Every gripper that a customer buys bolts to this part, the last one on a 6 kg robot arm. It joins the wrist gear's output to a standard tool face.

Angles are about the gear's axis, from the tool's dowel hole, counter-clockwise as seen from the tool.
- Tool side, to ISO 9409-1-31.5-4-M5: four M5 threads on a 31.5 mm circle at 45°, a 20 H7 recess, a 5 H7 dowel hole on the same circle at 0°.
- Gear side: output face 45 mm across with an 11 mm bore, eight M3 threads on a 37 mm circle from 22.5° on, and a hole for a 3 mm dowel on that circle at 90°. The gear's fixed housing, 56 mm across, lies 1 mm behind the face. It has a zero mark at 0°, and the flange needs one on its rim to match.

A sudden stop puts up to 43 N m of bending and 18 N m of twist through it. Tools are changed often, in coolant mist. 300 a year.

Threads that are used at every tool change wear out in aluminium, so this is C45 steel, turned from bar. Threads, recess and dowel hole are made in one set-up, which keeps them true to each other.

The disc is 48 mm across and 12 thick. The diameter leaves 2.5 mm of metal outside the wells of the gear's screws. It is more than the standard's outer pilot, so tools must centre in the 20 mm recess, which is 4 mm deep.

The M5 threads are blind, with 8 mm of thread in a hole 10 mm deep; the drill's point goes 1.3 mm deeper and leaves 0.7 mm of floor. Threads through the full 12 mm would open onto the gear's output face, and a tool screw that reached in further would jack the flange off its M3 screws. A tool's screws may reach in 8 mm at most, as a longer one bottoms before it clamps the tool. In the worst stop, with the bending across a diagonal, one screw pulls with 43,000 / 31.5 = 1,365 N. The eight M3 heads are sunk 1 mm below the face, between the tool's holes. A spigot of 10.97 mm centres the flange in the gear, and a pressed 3 mm dowel fixes its angle. Liquid gasket in the joint keeps coolant out of the gear's bore. Only the rim is painted, as paint would spoil the fits and threads. The bare steel would rust in coolant mist, so it is oiled at every tool change.

CAD program (build123d, mm):

```python
"""Tool flange. Its threads, recess and dowel hole are those of ISO 9409-1-31.5-4-M5; its outside is larger than that standard's pilot.

z = 0 is the face that lies on the gear, and z points into the gear: the gear's dowel, at 90 degrees as seen from the tool, is at -y here.
"""

import math
from typing import NamedTuple
from build123d import *

SHOULDER_Z = 243  # floor to the shoulder's underside
J2_X, J2_Z = 30, 425  # J2 in front of J1, and above the floor
ARM_L = 420  # J2 to J3
J4_RISE = 35  # J4 above J3
FOREARM_X = 213  # J3 to the forearm's rear face
FOREARM_L = 242  # that face to the wrist centre
FLANGE_Z = 95  # wrist centre to the face of the tool flange
STOCK = 2
LEAD = 0.5  # lead-in chamfer of bores and spigots
FIT = 0.03
METRIC = {3: (0.5, 3.4, 5.5, 6), 4: (0.7, 4.5, 7, 8), 5: (0.8, 5.5, 8.5, 10), 6: (1, 6.6, 10, 11), 8: (1.25, 9, 13, 15), 10: (1.5, 11, 16, 18)}
FINE_PITCH = 1.5  # of the larger threads, for plug and socket
SKIRT_R = 114
ELBOW_R = 81
NOSE_END = 212
FAR_PRONG = 53.5
BARREL_R = 41
BARREL_FAR = 52
TOOL_FLANGE_D, TOOL_FLANGE_T = 48, 12
ISO_PCD, ISO_RECESS_D, ISO_RECESS, ISO_DOWEL_D = 31.5, 20, 4, 5
MARK_D, MARK_DEPTH = 2, 1.5  # the zero marks: a drilled dot on each side of each joint


class Gear(NamedTuple):
    """Strain wave unit with a crossed roller bearing. Its output face is z = 0, and depths run down from there."""
    size: int
    ratio: int
    rated: float
    peak: float
    grams: int
    body: float  # diameter on the output side
    nose: float  # the housing ends this far behind the output face
    flange: tuple  # diameter, depths of its two faces
    tail: tuple  # diameter, depth, mouth
    bolts: tuple  # circle, count, thread, first angle
    output: tuple  # diameter, circle, count, thread, dowel (its hole is ordered with the unit)
    bore: float
    ring: float  # depth of the output ring, which is the roller bearing's inner race
    cup: float  # depth of the flexspline's rim
    hub: tuple = ()  # hollow input: diameter, depth, circle, thread
    build: str = "hollow"
    efficiency: float = 0.7


J6_GEAR = Gear(14, 50, 5.4, 18, 520, 56, 1, (76, 22, 29), (58, 34, 40), (66, 8, 3, 22.5), (45, 37, 8, 3, 3), 11, 13, 29, build="built-to-order cup")


class Turning(NamedTuple):
    """A turned piece about z: from z = start, rows of (diameter, z up to which it holds)."""
    start: float
    outside: list
    inside: list = []
    groove: tuple = ()  # root diameter, from z, to z

    def wall(self, inner=False):
        """Radius and z along the outside or the bore, with a chamfer on each outer corner."""
        rows, way = (self.inside, 1) if inner else (self.outside, -1)
        starts, points = [self.start, *(z for _, z in rows)], []
        for k, (d, z1) in enumerate(rows):
            r, z0 = d / 2, starts[k]
            steps = [way * (rows[j][0] - d) / 2 if 0 <= j < len(rows) else BIG for j in (k - 1, k + 1)]
            broken = [step > 1.5 * LEAD and z1 - z0 > 2.5 * LEAD for step in steps]
            points += [(r + way * LEAD, z0), (r, z0 + LEAD)] if broken[0] else [(r, z0)]
            points += [(r, z1 - LEAD), (r + way * LEAD, z1)] if broken[1] else [(r, z1)]
        return points


TOOL_FLANGE = Turning(-TOOL_FLANGE_T, [(TOOL_FLANGE_D, 0), (J6_GEAR.bore - FIT, 3)])
SUB = Mode.SUBTRACT
BIG = 600  # larger than any link
X, Y, Z = Vector(1, 0, 0), Vector(0, 1, 0), Vector(0, 0, 1)
OVER = Rot(180, 0, 0)


def polar(r, angle, centre=(0, 0)):
    return centre[0] + r * math.cos(math.radians(angle)), centre[1] + r * math.sin(math.radians(angle))


def circle_of(pcd, count, start=0):
    return [polar(pcd / 2, start + 360 * k / count) for k in range(count)]


def spot(frame, point, up, x=None):
    """A place in a link's frame, with its z along up."""
    return frame * Plane(point, x_dir=x or (Y if abs(up.X) > 0.9 else X), z_dir=up).location


def on_face(place, points, z=0, over=False):
    """Places on a face of a unit; over turns them to look out of its underside."""
    return [place * Pos(u, v, z) * (OVER if over else Pos()) for u, v in points]


BASE = Rot(0, 0, -90)
SHOULDER = BASE * Pos(0, 0, SHOULDER_Z)
ARM = BASE * Pos(J2_X, 0, J2_Z)
ELBOW = ARM * Pos(0, 0, ARM_L)
FOREARM = ELBOW * Pos(FOREARM_X, 0, J4_RISE)
WRIST = FOREARM * Pos(FOREARM_L, 0, 0)
J6_GEAR_AT = spot(WRIST, (0, 0, TOOL_FLANGE_T - FLANGE_Z), -Z)
TOOL_FLANGE_AT = J6_GEAR_AT * OVER  # at zero its dowel hole points forward
J6_OUTPUT_AT = J6_GEAR_AT * Rot(0, 0, 180 / J6_GEAR.output[2])  # its screws lie between the tool's
MARKS = {"Pedestal": [spot(BASE, (111.5, 0, 234), X)], "Shoulder": [spot(SHOULDER, (SKIRT_R, 0, 3.5), X), spot(ARM, (82, 80, 0), X)],
         "Arm cable half": [spot(ARM, (81, 70, 0), X), spot(ELBOW, (-69.5, 60, 0), -X)],
         "Elbow housing": [spot(ELBOW, (-70.5, 44, 0), Vector(-3, 2, 0), Z), spot(ELBOW, (NOSE_END - 4, 0, ELBOW_R), Z)],
         "Forearm": [spot(FOREARM, (4, 0, 46), Z), spot(WRIST, (42.5, FAR_PRONG + 4, 0), X)], "Wrist body": [spot(WRIST, (BARREL_R, BARREL_FAR - 4, 0), X)],
         "J6 gear housing": [spot(J6_GEAR_AT, (J6_GEAR.body / 2, 0, -10), X)], "Tool flange": [spot(J6_GEAR_AT, (TOOL_FLANGE_D / 2, 0, 4), X)]}


class Screws(NamedTuple):
    """A set of ISO 4762 screws. Each foot lies in the mouth of a thread, with its z toward the head."""
    size: int
    length: float
    grip: float
    feet: list
    through: float = 0  # thickness of a wall that is tapped right through
    button: bool = False  # ISO 7380

    @property
    def pitch(self):
        return METRIC[self.size][0] if self.size in METRIC else FINE_PITCH

    @property
    def thread(self):
        return math.ceil(2 * (self.through + 2 * self.pitch if self.through else self.length - self.grip + 1.6 * self.pitch)) / 2

    @property
    def drilled(self):
        return self.thread + math.ceil(4 * self.pitch) / 2

    @property
    def seats(self):
        return [foot * Pos(0, 0, self.grip) for foot in self.feet]


class Pins(NamedTuple):
    """Dowel pins: each is pressed below its foot by sunk, and stands out by the rest."""
    d: float
    length: float
    sunk: float
    feet: list

    @property
    def seats(self):
        return [foot * Pos(0, 0, -self.sunk) for foot in self.feet]

    @property
    def room(self):
        """Depth of a blind hole that slips over one."""
        return self.length - self.sunk + 2


def output_screws(gear, place, length, grip):
    _, pcd, count, size, _ = gear.output
    return Screws(size, length, grip, on_face(place, circle_of(pcd, count)))


def output_dowel(gear, place, r=None):
    _, pcd, count, _, d = gear.output
    return Pins(d, 2 * d + 2, d + 1, on_face(place, [polar(r or pcd / 2, 180 / count)]))


def link_dowel(gear, place):
    """An output dowel that is pressed into the link and slips into the gear, so that the press doesn't load the gear's bearing."""
    pins = output_dowel(gear, place)
    return pins._replace(feet=[foot * OVER for foot in pins.feet])


TOOL_FLANGE_SCREWS = output_screws(J6_GEAR, J6_OUTPUT_AT, 12, 8)
# blind, so that no tool's screw can press on the gear: this length gives 8 of thread in a hole 10 deep
TOOL_THREADS = Screws(5, 6.5, 0, on_face(TOOL_FLANGE_AT, circle_of(ISO_PCD, 4, 45), -TOOL_FLANGE_T, True))
J6_DOWEL = link_dowel(J6_GEAR, J6_OUTPUT_AT * Rot(0, 0, 45))


def level(z):
    return Plane.XY.offset(z)


def discs(d, *centres):
    with BuildSketch() as sketch:
        with Locations(*(centres or [(0, 0)])):
            Circle(d / 2)
    return sketch.sketch


def patch(u0, u1, v0, v1, r=0):
    """A rectangle between these bounds, with corners of radius r."""
    with BuildSketch() as sketch:
        with Locations(((u0 + u1) / 2, (v0 + v1) / 2)):
            RectangleRounded(abs(u1 - u0), abs(v1 - v0), r) if r else Rectangle(abs(u1 - u0), abs(v1 - v0))
    return sketch.sketch


def polygon(points, r=0):
    with BuildSketch() as sketch:
        with BuildLine():
            Polyline(*points, close=True)
        make_face()
        if r:
            fillet(sketch.vertices(), r)
    return sketch.sketch


def along_z(sketch, z0, z1, mode=Mode.ADD):
    return extrude(level(z0) * sketch, z1 - z0, dir=(0, 0, 1), mode=mode)


def seen_from(frame, places):
    back = frame.inverse()
    return [back * place for place in places]


def revolved(*sections, less=()):
    """Sections in r and z, swung about z."""
    with BuildPart() as body:
        with BuildSketch(Plane.XZ):
            add(sections)
            for section in less:
                add(section, mode=SUB)
        revolve(axis=Axis.Z)
    return body.part


def rings(*rows):
    """Sections of rings: rows of inner diameter, outer diameter, from z, to z."""
    return [patch(d0 / 2, d1 / 2, z0, z1) for d0, d1, z0, z1 in rows]


def stepped_holes(frame, *patterns):
    """Each pattern is its places, and rows of diameter, from z, to z; frame is where the piece lies."""
    forms = [(places, revolved(*rings(*[(0, *row) for row in rows]))) for places, rows in patterns]
    add([place * form for places, form in forms for place in seen_from(frame, places)], mode=SUB)


def holes(frame, places, d, depth, above=0):
    """Holes that run down from these places, and begin so far above them."""
    stepped_holes(frame, (places, [(d, -depth, above)]))


def tapped(frame, *sets):
    stepped_holes(frame, *[(s.feet, [(s.size, -s.thread, 0.1), (s.size - s.pitch, -s.drilled, 0)]) for s in sets])


def cleared(frame, *sets, sunk=0, wide=0):
    """Clearance holes; sunk is the height of the counterbores over the heads' seats, wide their diameter if it isn't the usual."""
    stepped_holes(frame, *[(s.seats, [(METRIC[s.size][1], -s.grip - 0.1, 0.1), *[(wide or METRIC[s.size][3], 0, sunk)] * (sunk > 0)]) for s in sets])


def gripped(frame, pins, through=0):
    """The H7 holes into which these m6 pins are pressed: blind, or through a wall so thick."""
    holes(frame, pins.feet, pins.d, through or pins.sunk + 1.5, 0.1)


def marked(frame, name):
    holes(frame, MARKS[name], MARK_D, MARK_DEPTH, STOCK)


def seat(frame, place, d, depth, above=STOCK):
    """A bore with a lead-in, down from a place."""
    r = d / 2
    form = revolved(polygon([(0, -depth), (r, -depth), (r, -LEAD), (r + LEAD, 0), (r + LEAD, above), (0, above)]))
    add(seen_from(frame, [place])[0] * form, mode=SUB)


def turned(spec):
    bore = spec.wall(inner=True)[::-1] if spec.inside else [(0, spec.outside[-1][1]), (0, spec.start)]
    return revolved(polygon(spec.wall() + bore), less=[patch(spec.groove[0] / 2, BIG, *spec.groove[1:])] if spec.groove else [])


ISO_DOWEL_DEPTH = 6

with BuildPart() as flange:
    add(turned(TOOL_FLANGE))
    seat(Pos(), Pos(0, 0, TOOL_FLANGE.start) * OVER, ISO_RECESS_D, ISO_RECESS)
    along_z(discs(ISO_DOWEL_D, (ISO_PCD / 2, 0)), TOOL_FLANGE.start, TOOL_FLANGE.start + ISO_DOWEL_DEPTH, SUB)
    cleared(TOOL_FLANGE_AT, TOOL_FLANGE_SCREWS, sunk=TOOL_FLANGE_T)
    tapped(TOOL_FLANGE_AT, TOOL_THREADS)
    gripped(TOOL_FLANGE_AT, J6_DOWEL, TOOL_FLANGE_T)
    marked(TOOL_FLANGE_AT, "Tool flange")

result = flange.part
```
